- Job: carry the suction fan's motor in a robot vacuum and lead the air, about 2 l/s, to the rear wall. 100,000 a year.
- Datum: fan axis, height 0 on the dust tray's roof, +y along the outlet.
- Motor: 32 mm can, 20.7 mm long overall, shaft down. Mounting face at -1.4, with a 6.2 mm boss 1.7 high and two M2.5 holes 17 mm apart.
- Impeller below: 62.6 mm across, top of its disc at -6, top of its 6 mm hub at -4. It turns counter-clockwise seen from above, and blows up through an 87 mm opening in the roof.
- Four screw bosses, tops at +10, at (49.1, -29), (1.5, 53.5), (-46.1, 26) and (1.5, -56.5), for 2.6 mm screws.
- The roof ends at y = 65 on the outlet's line. Beyond it lies a circuit board with plugs up to -4.5.
- Exhaust: two slots, 31 x 4 mm, in the outer wall near (36, 95), at heights +2 and +8.
- The outer shell's ceiling is at +20 over the motor, and comes down to +12.4 over the outlet's far end.

The motor is longer than the space above the scroll, so it sits in a cup sunk 13.4 mm below the cover's top. Its end then lies at +19.3, just under the ceiling. The cup's 2 mm floor has a hole for the motor's boss and two for its screws.

Round the cup runs a scroll of 47 mm inner radius, 10 mm high and set slightly off the fan's axis. It opens into an outlet 28 mm wide. At about 27 x 10 mm, 2 l/s leaves at some 7 m/s. The tray's roof serves as the floor as far as it goes; past its edge the outlet becomes a closed tube, which carries the air over the board. Its top, at +12, clears the ceiling there by 0.4 mm. Its mouth stops about 0.8 mm short of the wall, so it isn't sealed: the gap is some 65 mm² beside the slots' 248 mm², and about a fifth of the air leaks back into the shell. That air has passed the filter, and I accept the leak.

I mould it in ABS with a 2 mm top and side walls of about the same. The scroll opens downward and draws straight from the mould. Only the tube needs a slide, along its length, and its bore widens 0.6° toward the mouth to release it. Four ears reach out to the screw bosses.

CAD program (build123d, mm):

```python
"""Fan cover. Carries the fan motor, and leads the air round a scroll and over the board to the slots in the shell.

Heights count from the floor under the robot: the brief's height 0 is ROOF, at 46. x and y are the brief's.
FAN, RADIUS, DUCT_R and TRAY_REAR are measured from the robot's middle, and in_body brings them into the brief's x and y.
"""

from math import atan2, cos, degrees, hypot, radians, sin
from build123d import *

def polar(r, angle, about=(0, 0)):
    return (about[0] + r * cos(radians(angle)), about[1] + r * sin(radians(angle)))


def both_sides(*places):
    return [(side * x, y) for x, y in places for side in (1, -1)]


def at(place, z=0, turn=0):
    return Location((*place, z), (0, 0, turn))


WALL = 3
THIN = 2
DRAFT, FINE = 1, 0.6  # degrees: walls; ribs, bosses and bores
CLEAR_D = 2.9
LOOSE_D = 3.2
BOSS_D = 5.8
RADIUS = 120
TRAY_REAR = 86
CEILING = 43
ROOF = CEILING + WALL
FAN = (0, 15.5)
FAN_MOTOR_D = 32
FAN_MOTOR_Z = 44.6
FAN_MOTOR_HOLES = both_sides((8.5, 0))
SCROLL, SCROLL_R, SCROLL_TOP, DUCT_W = (1.5, -1.5), 47, 56, 28  # from the fan's axis
COVER_TURN, MOTOR_TURN, DUCT_R, DUCT_SHUT, DUCT_FLOOR = 30, -60, 115, 54, ROOF - 2.2  # the outlet runs on as a tube to the shell's wall
FAN_SCREWS = [polar(SCROLL_R + 8, a - COVER_TURN, SCROLL) for a in (0, 120, 180, 300)]
COVER_HOLES = [polar(x, MOTOR_TURN) for x, _ in FAN_MOTOR_HOLES]


def discs(d, *places):
    with BuildSketch() as s:
        with Locations(*places or [(0, 0)]):
            Circle(d / 2)
    return s.sketch


def oblong(w, l, *places, r=0, turn=0):
    with BuildSketch() as s:
        with Locations(*places or [(0, 0)]):
            RectangleRounded(w, l, r, rotation=turn) if r else Rectangle(w, l, rotation=turn)
    return s.sketch


def bars(w, *lines):
    """Strips of width w, each from one point to another."""
    with BuildSketch() as s:
        for (x0, y0), (x1, y1) in lines:
            with Locations(((x0 + x1) / 2, (y0 + y1) / 2)):
                Rectangle(hypot(x1 - x0, y1 - y0), w, rotation=degrees(atan2(y1 - y0, x1 - x0)))
    return s.sketch


def drafted(sketch, z0, z1, draft=DRAFT, mode=Mode.ADD):
    """Extrudes a sketch from height z0 to z1, narrowing on the way by the draft."""
    way = Vector(0, 0, z1 - z0)
    solids = [Solid.extrude(face, way) for face in (Pos(0, 0, z0) * sketch).faces()]
    if draft:
        sides = lambda solid: [f for f in solid.faces() if f.bounding_box().size.Z > way.length / 2]
        solids = [s.draft(sides(s), Plane((0, 0, z0), z_dir=way), draft) for s in solids]
    add(solids, mode=mode)


def sink(sketch, z0, z1, draft=FINE):
    drafted(sketch, z0, z1, draft, Mode.SUBTRACT)


def scroll_outline(more, end):
    with BuildSketch() as s:
        with Locations(SCROLL):
            Circle(SCROLL_R + more)
        with Locations((SCROLL[0] + SCROLL_R - DUCT_W / 2, SCROLL[1])):
            Rectangle(DUCT_W + 2 * more, end - SCROLL[1], align=(Align.CENTER, Align.MIN))
    return s.sketch


def outlet_bore():
    """The inside of the fan's outlet tube, which widens toward its mouth."""
    middle = (SCROLL[0] + SCROLL_R - DUCT_W / 2, (ROOF + SCROLL_TOP) / 2 - 0.15)
    with BuildPart() as p:
        extrude(Plane.XZ.offset(1 - DUCT_SHUT) * oblong(DUCT_W - 0.6, SCROLL_TOP - ROOF - 0.3, middle), -RADIUS / 2 - 10, taper=-FINE)
        sink(scroll_outline(1, DUCT_SHUT), DUCT_FLOOR, SCROLL_TOP + THIN, 3)
    return p.part


ON_COVER = at(FAN, 0, COVER_TURN)

top, cup, in_body = SCROLL_TOP + THIN, FAN_MOTOR_D + 0.5, ON_COVER.inverse()
with BuildSketch() as outline:
    add(scroll_outline(2.2, RADIUS))
    add(in_body * discs(2 * DUCT_R), mode=Mode.INTERSECT)
with BuildSketch() as lid:
    add(outline.sketch)
    add(bars(BOSS_D + 2, *[(SCROLL, screw) for screw in FAN_SCREWS]))
    add(discs(BOSS_D + 2, *FAN_SCREWS))
with BuildPart() as p:
    drafted(outline.sketch, SCROLL_TOP, DUCT_FLOOR, FINE)
    sink(in_body * oblong(2 * RADIUS, 2 * (TRAY_REAR + WALL)), ROOF, DUCT_FLOOR, 0)  # the tray's roof is its floor up to here
    drafted(lid.sketch, SCROLL_TOP, top, 0)
    sink(scroll_outline(0, DUCT_SHUT), SCROLL_TOP, ROOF, -DRAFT)
    add(outlet_bore(), mode=Mode.SUBTRACT)
    drafted(discs(cup + 4.4), SCROLL_TOP, FAN_MOTOR_Z - THIN)
    sink(discs(cup), FAN_MOTOR_Z, top, -DRAFT)
    sink(discs(6.35), FAN_MOTOR_Z, FAN_MOTOR_Z - THIN, 0)
    sink(discs(CLEAR_D, *COVER_HOLES), FAN_MOTOR_Z, FAN_MOTOR_Z - THIN, 0)
    sink(discs(LOOSE_D, *FAN_SCREWS), SCROLL_TOP, top, 0)

result = p.part
```
